A drone's propeller hub needs its top piece. It ties the outer ends of two blade pivots together so that the pivots are held at both ends.

Centre it on the rotor axis. Underneath it meets a block 71.8 mm long and 42 mm wide. Four M6 screws on a 34 mm circle pass down through both. At 56 mm either side of the axis it sits on the end of a 14 mm steel sleeve, and an M8 screw passes through each sleeve. Round each sleeve a disc spring, 28 mm across, pushes up with 730 N.

The blades turn beneath it and pull outward with 10 kN each at top speed; reckon half of that on this piece. Nothing limits the space above except the screw heads. It works in the open air, and we use 1,200 a year.

A flat piece does the whole job, so it is laser-cut from 4 mm 7075 plate. The outline is 154 x 42 mm with round ends, which covers the disc springs and matches the block below.

The pull runs straight from one pivot to the other. The weakest section crosses two of the 6.6 mm screw holes: 5,000/((42 - 13.2) × 4) = 43 MPa. There is metal to spare between the screws and the pivots, so four round bites narrow the plate to 34 mm there. The stress at that waist is 37 MPa, still below that at the screw holes.

The pivot holes are 8.2 mm, close on the M8 screws, and are drilled in a jig so that their 112 mm spacing matches that of the screws. The blades' distance from the axis is set below them, where the M8 screws are threaded into the hub's lower piece; this plate has 0.6 mm of play on its M6 screws and can't set it. There is also a 10 mm hole in the centre.

CAD program (build123d, mm):

```python
"""Clamp plate."""

import math
from build123d import *

CLEAR = {3: 3.4, 4: 4.5, 5: 5.5, 6: 6.6, 8: 9}    # clearance holes
HUB_PCD = 34
PIVOT_R = 56
BLADE_ROOT_R = 20
CLAMP_W = 46
CLAMP_PLATE_T = 4
BLADE_SCREW_HOLE = 8.2


def cos(degrees):
    return math.cos(math.radians(degrees))


def sin(degrees):
    return math.sin(math.radians(degrees))


def quartered(x, y):
    return [(x, y), (-x, y), (-x, -y), (x, -y)]


ROTOR_SCREWS = quartered(HUB_PCD / 2 * cos(45), HUB_PCD / 2 * sin(45))
PIVOTS = [(PIVOT_R, 0), (-PIVOT_R, 0)]


def holes_sketch(*groups):
    """Round holes, in groups of (diameter, places)."""
    with BuildSketch() as sketch:
        for d, places in groups:
            with Locations(*places):
                Circle(d / 2)
    return sketch.sketch


def clamp_outline():
    with BuildSketch() as outline:
        SlotCenterToCenter(2 * PIVOT_R, CLAMP_W - 4)
        RectangleRounded(2 * (PIVOT_R - BLADE_ROOT_R), CLAMP_W - 4, 3)
    return outline.sketch


with BuildPart() as plate:
    with BuildSketch() as outline:
        add(clamp_outline())
        with Locations(*quartered(30, CLAMP_W / 2 + 8)):
            Circle(14, mode=Mode.SUBTRACT)
    extrude(amount=CLAMP_PLATE_T)
    extrude(holes_sketch((10, [(0, 0)]), (CLEAR[6], ROTOR_SCREWS), (BLADE_SCREW_HOLE, PIVOTS)), amount=CLAMP_PLATE_T, mode=Mode.SUBTRACT)

result = plate.part
```
